240 a year of these cross-members go into the cabinet frame of a delivery robot, four to a frame. Each ties two upright posts together, low down or near the top.

The posts are 30 x 30 mm aluminium profile with 8 mm slots. Their centres are 310 mm apart, so their facing sides are 280 mm apart. Through each post, at the rail's centre line, comes one M8 x 50 screw with a 4 mm washer under its head.

A hard shove against the cabinet, up to 180 N before the laden robot tips, tries to rack the frame. Shared over eight rail ends, that is about 21 N m at each. The joint must not slip or rock. Indoor air, and occasional cleaning fluid.

One screw must resist racking, so the rail needs a broad, square end face. I saw it from the posts' own 30 x 30 mm profile in 6063-T6, black anodised. That gives a face as wide as the post and one bar stock for the whole frame. A welded frame would need a jig and straightening.

The length is 280 mm, exactly the gap. With 15 mm from screw to edge, 21 N m would tip the joint over its edge at 21/0.015 = 1,400 N of clamping. To keep the whole face shut, so that nothing rocks, the lever is only a sixth of the 30 mm: 21/0.005 = 4,200 N, reckoned on a solid square. An M8 screw tightened to 15 N m gives about 15/(0.2 x 0.008) = 9,400 N.

The screw loses 30 mm in the post and 4 mm in the washer, so 16 mm reach into the rail: two diameters of thread in soft aluminium. The profile's core hole is 6.8 mm, the tapping size for M8, so no drilling is needed. Each end is tapped 23 mm deep, which leaves the screw room.

CAD program (build123d, mm):

```python
"""Short rail."""

from build123d import *

POST_X = 155
PROFILE = 30
SLOT_LIP = 2.2
FAR = 2000


def level(z):
    return Plane.XY.offset(z)


def rounds(plane, points, d, start, stop, mode=Mode.ADD):
    with BuildSketch(plane.offset(start)) as circles:
        with Locations(*points):
            Circle(d / 2)
    extrude(circles.sketch, stop - start, mode=mode)


def holes(plane, points, d, start=-FAR, stop=FAR):
    rounds(plane, points, d, start, stop, Mode.SUBTRACT)


def prism(plane, corners, start, stop, mode=Mode.ADD):
    with BuildSketch(plane.offset(start)) as outline:
        Polygon(*corners, align=None)
    extrude(outline.sketch, stop - start, dir=plane.z_dir, mode=mode)


def swung(points, angle):
    return [tuple(Vector(*p).rotate(Axis.Z, angle))[:2] for p in points]


def profile_outline():
    """30 x 30 with four 8 mm slots."""
    h = PROFILE / 2
    slot = [(h, h - 1), (h, 4.1), (h - SLOT_LIP, 4.1), (h - SLOT_LIP, 8.25), (10, 8.25), (6, 4.25)]
    return [p for a in (0, 90, 180, 270) for p in swung([(x, -y) for x, y in slot] + slot[::-1], a)]


half = POST_X - PROFILE / 2

with BuildPart() as bar:
    prism(Plane.XY, profile_outline(), -half, half)
    holes(Plane.XY, [(0, 0)], 6.8)
    for s in (-1, 1):
        holes(level(s * half), [(0, 0)], 8, 0, -s * 23)

result = bar.part
```
